Design the carrier for two electronic boxes above the deck of a field robot.

- Datum: the middle between the boxes; x across, y lengthwise.
- Boxes: each up to 117 × 112 mm and 480 g, centred at x = ±62. Each has two M3 threads in its base, at y = ±47.5.
- Supports: four rubber mounts, 15 mm in diameter and 15 high, with M4 threads, at (±108, ±67).
- Two M4 screws in the deck below, with heads 7.6 mm across at (±42, −63), must stay within reach of a driver when the carrier is in place.
- The carrier must come off with its boxes on.
- Load: 3 g on rough ground, about 28 N in all.
- Dust and dew.
- Two a year.

28 N spread over four mounts is little, so a flat plate will do: 2 mm 5052 aluminium, laser cut and left bare, since dew hardly harms this alloy. Nothing is bent.

The plate is 244 × 152 mm, which takes in the mounts with 9 mm or more from hole centre to edge. The mounts' screw heads lie 7 mm outside the boxes' ends, so a driver reaches them from above and the loaded tray lifts off whole.

Under each box an 80 × 72 mm window removes metal that carries nothing, about 60 g for the pair. It leaves 10 mm between its edge and the M3 holes, a 44 mm web in the middle and 20 mm at each side. The windows' corners have 10 mm radii, so that no crack starts there under shaking.

Two 11 mm holes at (±42, −63) let the 7.6 mm screw heads and the driver through to the deck.

The model, in CadQuery:

```python
"""Computer tray. The middle between the boxes lies at x = 0, y = -216, and the plate's underside at z = 0."""

import cadquery as cq

CLEAR = {3: 3.4, 4: 4.5, 5: 5.5, 6: 6.6}
END_PLAY = 0.1
SHEET = 2
AXLE_Y = -225
CASE_Y = (-45, 86)
PIVOT_BUSH = (10, 16, 10, 22, 3)
HANGER_T = 8
PIVOT_FLOAT = 1
HANGER_Y = (AXLE_Y + CASE_Y[0] - SHEET - PIVOT_BUSH[4] - END_PLAY, AXLE_Y + CASE_Y[1] + SHEET + PIVOT_BUSH[4] + PIVOT_FLOAT + HANGER_T)  # back faces of the two frame plates under the deck that take its screws
HANGER_MID = [y - HANGER_T / 2 for y in HANGER_Y]
DECK_SCREW_X = 42
DECK_X = 122
DECK_END = -292
BUFFERS = [(x, y) for x in (-108, 108) for y in (-283, -149)]
PC_X = 62
PC_Y = -216
PC_PITCH = 95


def grid(us, vs):
    return [(u, v) for u in us for v in vs]


def both(size):
    return (-size, size)


def pad(us, vs, radius, amount):
    """A rectangle with round corners, extruded from the plane."""
    return (
        cq.Workplane("XY")
        .center(sum(us) / 2, sum(vs) / 2)
        .rect(abs(us[1] - us[0]), abs(vs[1] - vs[0]))
        .extrude(amount)
        .edges("|Z")
        .fillet(radius)
    )


PC_SCREWS = grid(both(PC_X), [PC_Y + v for v in both(PC_PITCH / 2)])

tray = pad(both(DECK_X), (DECK_END, 2 * PC_Y - DECK_END), 6, SHEET)
for x in both(PC_X):
    tray = tray.cut(pad((x - 40, x + 40), (PC_Y - 36, PC_Y + 36), 10, SHEET))

tray = (
    tray.faces(">Z")
    .workplane(origin=(0, 0, 0))
    .pushPoints(BUFFERS)
    .hole(CLEAR[4])
    .pushPoints(PC_SCREWS)
    .hole(CLEAR[3])
    .pushPoints(grid(both(DECK_SCREW_X), HANGER_MID[:1]))
    .hole(11)  # for the driver
)

result = tray
```
